This shaft carries torque from a 42-tooth spur wheel to the last spur gear of a valve actuator's motor drive. It turns at about 243 rpm, both ways, in oil, with up to 9 N m when the motor stalls.

Distances run from the outer face of its small bearing:
- 0 to 6 mm: bearing 698, 8 mm bore.
- 16 to 25 mm: the wheel, with a 10 mm bore and two flats 8 mm apart, pressed on.
- 110.7 to 116.7 mm: bearing 6901, 12 mm bore.
- 123 to 133 mm: the gear to be driven, 73 teeth, module 1.25, shift -0.3, its axis 53.125 mm away.

The shaft goes into the case gear end first, through a 21.5 mm hole beyond the large bearing. Both bearings are pressed on beforehand. 3,000 needed a year.

Centres of 53.125 mm at module 1.25 make 85 teeth in all, so the pinion has 12. It is cut in one with the shaft, since its root is only 12.6 mm across. A shift of +0.3 strengthens the small teeth and brings the tip to 18.25 mm, which passes the 21.5 mm hole.

The diameters rise toward the pinion: 8, 9.4, 10, 11.8 and 12 mm, then a 14 mm collar. Wheel and both bearings therefore slide on from the far end, each to its own shoulder. The hob runs out through the collar. Two flats, 8.02 mm apart, carry the wheel's torque.

The pinion overhangs the large bearing by about 14 mm. At a stall 9 N m / 7.5 mm = 1,200 N along the pitch circle, and about 108 MPa of bending in the 12 mm seat.

The blank is turned from 16MnCr5, milled and hobbed, then case-hardened for the flanks, and the seats are ground.

The model, in FreeCAD:

```python
"""Drive pinion shaft, along z with its pinion at the upper end; the small bearing's outer face, the brief's 0, is at z = -64."""

import FreeCAD as App
import Part
from FreeCAD import Vector
from math import acos, cos, degrees, pi, radians, sin, tan


def polar(radius, angle, z=0):
    return Vector(radius * cos(radians(angle)), radius * sin(radians(angle)), z)


def profile(start, outside, edge=0.5):
    """Half section (r, z) of a turned piece from steps (diameter, up to z), its outer corners chamfered."""
    ends = [start] + [z for _, z in outside]
    corners = [Vector(d / 2, 0, z) for (d, _), low, high in zip(outside, ends, ends[1:]) for z in (low, high)]
    corners += [Vector(0, 0, ends[-1]), Vector(0, 0, start)]
    points = []
    for a, b, c in zip(corners[-1:] + corners, corners, corners[1:] + corners[:1]):
        before, after = a - b, c - b
        short, long = sorted((before, after), key=lambda way: way.Length)
        if b.x == 0 or before.cross(after).y <= 0:
            legs = [Vector()]
        elif short.x and short.Length < 0.4:  # a low step is a lead-in
            legs = [long * (min(0.5, round(0.3 * long.Length, 1)) / long.Length)]
        else:
            size = round(min(edge, 0.3 * short.Length), 1)
            legs = [way * (size / way.Length) for way in (before, after)]
        points += [b + leg for leg in legs]
    return points


FLATS_D = 10
FLATS_AF = 8.02
STAGE_WIDTH = 8
FINAL_MODULE = 1.25
FINAL_PINION = 12
FINAL_WIDTH = 10
SHIFT, BACKLASH = 0.3, 0.08  # pinions are shifted out and their wheels in
PLATE_X = -58
DRIVE_SEAT_END = 53
FINAL_X = 59


def tip_diameter(module, teeth, shift=0):
    return module * (teeth + 2 + 2 * shift)


FINAL_TIP = tip_diameter(FINAL_MODULE, FINAL_PINION, SHIFT)
STAGE_2 = PLATE_X + 11
SMALL_SEAT = 8.008
LARGE_SEAT = 12.008
WHEEL_SEAT = FLATS_D + 0.03
DRIVE_PINION = (FINAL_X - 1, FINAL_X + FINAL_WIDTH + 1)
DRIVE_TEETH = (DRIVE_SEAT_END - 0.3, DRIVE_PINION[1])  # the hob runs out through the collar
DRIVE_SHAFT = profile(PLATE_X - 6, [(SMALL_SEAT, PLATE_X), (9.4, STAGE_2 - 1), (WHEEL_SEAT, STAGE_2 + STAGE_WIDTH), (11.8, DRIVE_SEAT_END - 8), (LARGE_SEAT, DRIVE_SEAT_END - 0.3),
                                    (14, DRIVE_PINION[0]), (FINAL_TIP, DRIVE_PINION[1])], edge=0.3)


def turned(points):
    """A solid of revolution about z from its closed outline."""
    outline = Part.makePolygon(points + points[:1])
    return Part.Face(outline).revolve(Vector(0, 0, 0), Vector(0, 0, 1), 360)


def flats(low, high, across, count=2):
    """What is milled off a shaft to leave its flats."""
    brick = Part.makeBox(20, 10 - across / 2, high - low, Vector(-10, across / 2, low))
    return [brick.rotated(Vector(0, 0, 0), Vector(0, 0, 1), k * 360 / count) for k in range(count)]


def flank(module, teeth, shift, backlash, low, high):
    """Three points (radius, half angle) of an involute tooth between two radii."""
    pitch = module * teeth / 2
    base, involute = pitch * cos(radians(20)), lambda a: tan(a) - a
    half = (module * (pi / 2 + 2 * shift * tan(radians(20))) - backlash) / 2 / pitch + involute(radians(20))
    low = max(low, base)
    return [(r, degrees(half - involute(acos(base / r)))) for r in (low, low + 0.4 * (high - low), high)]


def gear(module, teeth, shift, z=0, backlash=BACKLASH, addendum=1.1, dedendum=1.25):
    """Outline of an involute gear with a tooth on +x; its tips stand a little over the turned blank."""
    root = module * (teeth / 2 + shift - dedendum)
    side = flank(module, teeth, shift, backlash, root + 0.25 * module, module * (teeth / 2 + shift + addendum))
    foot = (root, min(side[0][1] + degrees(0.2 * module / root), 170 / teeth))
    edges = []
    for middle in (k * 360 / teeth for k in range(teeth)):
        rising, falling = ([polar(r, middle + way * a, z) for r, a in [foot, *side]] for way in (-1, 1))
        following = polar(root, middle + 360 / teeth - foot[1], z)
        edges += [
            Part.LineSegment(rising[0], rising[1]).toShape(),
            Part.Arc(rising[1], rising[2], rising[3]).toShape(),
            Part.LineSegment(rising[3], falling[3]).toShape(),
            Part.Arc(falling[3], falling[2], falling[1]).toShape(),
            Part.LineSegment(falling[1], falling[0]).toShape(),
            Part.LineSegment(falling[0], following).toShape(),
        ]
    return Part.Face(Part.Wire(edges))


def tooth_gaps(module, teeth, shift, low, high):
    """What the hob takes out of a blank between two heights."""
    blank = Part.makeCylinder(module * (teeth / 2 + 3), high - low, Vector(0, 0, low))
    return blank.cut(gear(module, teeth, shift, low).extrude(Vector(0, 0, high - low)))


shaft = turned(DRIVE_SHAFT)
shaft = shaft.cut(tooth_gaps(FINAL_MODULE, FINAL_PINION, SHIFT, *DRIVE_TEETH))
for flat in flats(PLATE_X, STAGE_2 + STAGE_WIDTH, FLATS_AF):
    shaft = shaft.cut(flat)

result = shaft.removeSplitter()
Part.show(result)
```
